A louvred hood stands in front of a vehicle's water cooler and keeps stones and spray off it. Design the upright that forms each side of the hood; 60 a year, and left and right should be the same piece.

Datum: middle of the cooler's front face at its underside, x sideways, y negative outward. The face reaches x = ±535 and has M6 threads at x = ±500, z = 38 and 962. Eighteen slats, 904 long and 51 apart, are welded between the uprights; they stand from y = -184 to -139. Flat lids, 910 wide and 190 deep, close the hood at z = 25 and 975. Nothing may stand more than 250 mm ahead of the cooler. The hood comes off for cleaning.

One bent strip does three jobs. Its middle leg, 190 mm deep, is the hood's side wall, with its inner face at x = 452, where the 904 mm slats end. A 75 mm flange turns outward and lies on the cooler's face, so two M6 screws a side can be reached from the front when the hood comes off. A 35 mm return in front turns inward and covers the slats' ends and their welds.

It is 950 mm high, to fit between the lids. The material is 3 mm DC01, laser-cut and bent twice, each time with a 3 mm inside radius.

The two 6.6 mm holes lie 13 mm from each end, symmetrical about mid-height. Turned over, the same piece therefore fits the other side. Slats and lids are welded on, then the whole hood is powder-coated.

CAD program (FreeCAD, mm):

```python
"""Hood cheek. Sketched in plan; the cooler's front is Y = 0, and Z = 0 is the cheek's mid-height, 500 above the cooler's underside."""

import math

import FreeCAD as App
import Part
from FreeCAD import Vector

SHEET_T = 3
HOOD_W = 910
HOOD_H = 950
HOOD_DEEP = 190
HOOD_LOW = 25
HOOD_FLANGE = 75
HOOD_SCREWS = [(sx * (HOOD_W / 2 + 45), z) for sx in (-1, 1) for z in (HOOD_LOW + 13, HOOD_LOW + HOOD_H - 13)]
CLEAR = {3: 3.4, 5: 5.5, 6: 6.6, 8: 9, 10: 11, 12: 13.5, 16: 17.5, 20: 22, 24: 26}


def outline(*corners):
    """A polygon; a third number rounds that corner."""
    points = [Vector(c[0], c[1], 0) for c in corners]
    bends = []
    for i, corner in enumerate(corners):
        point = points[i]
        if len(corner) > 2 and corner[2]:
            radius = corner[2]
            back = (points[i - 1] - point).normalize()
            ahead = (points[(i + 1) % len(points)] - point).normalize()
            angle = back.getAngle(ahead) / 2
            start = point + back * (radius / math.tan(angle))
            middle = point + (back + ahead).normalize() * (radius / math.sin(angle) - radius)
            end = point + ahead * (radius / math.tan(angle))
            bends.append((start, middle, end))
        else:
            bends.append((point,))
    edges = []
    for bend, following in zip(bends, bends[1:] + bends[:1]):
        if len(bend) == 3:
            edges.append(Part.Arc(*bend).toShape())
        edges.append(Part.LineSegment(bend[-1], following[0]).toShape())
    return Part.Face(Part.Wire(edges))


def strip(points, t, radius):
    """The section of bent sheet: one face runs through the points, the metal lies to their left; radius is the bends' inner one."""
    points = [Vector(x, y, 0) for x, y in points]
    lefts = [Vector(a.y - b.y, b.x - a.x, 0).normalize() for a, b in zip(points, points[1:])]
    near, far = [], []
    for point, a, b in zip(points, [lefts[0], *lefts], [*lefts, lefts[-1]]):
        turn, across = a.cross(b).z, point + (a + b) * (t / (1 + a.dot(b)))
        near.append((point.x, point.y, (radius + t * (turn > 0)) * (abs(turn) > 1e-9)))
        far.append((across.x, across.y, (radius + t * (turn < 0)) * (abs(turn) > 1e-9)))
    return outline(*near, *far[::-1])


INBOARD = Vector(0, 1, 0)

half = HOOD_W / 2
section = strip([(half - 35, -HOOD_DEEP), (half, -HOOD_DEEP), (half, -SHEET_T), (half + HOOD_FLANGE, -SHEET_T)], SHEET_T, SHEET_T)
cheek = section.translated(Vector(0, 0, -HOOD_H / 2)).extrude(Vector(0, 0, HOOD_H))
for x, z in HOOD_SCREWS:
    if x > 0:
        base = Vector(x, -2 * SHEET_T, z - HOOD_LOW - HOOD_H / 2)
        cheek = cheek.cut(Part.makeCylinder(CLEAR[6] / 2, 4 * SHEET_T, base, INBOARD))

result = cheek
Part.show(result)
```
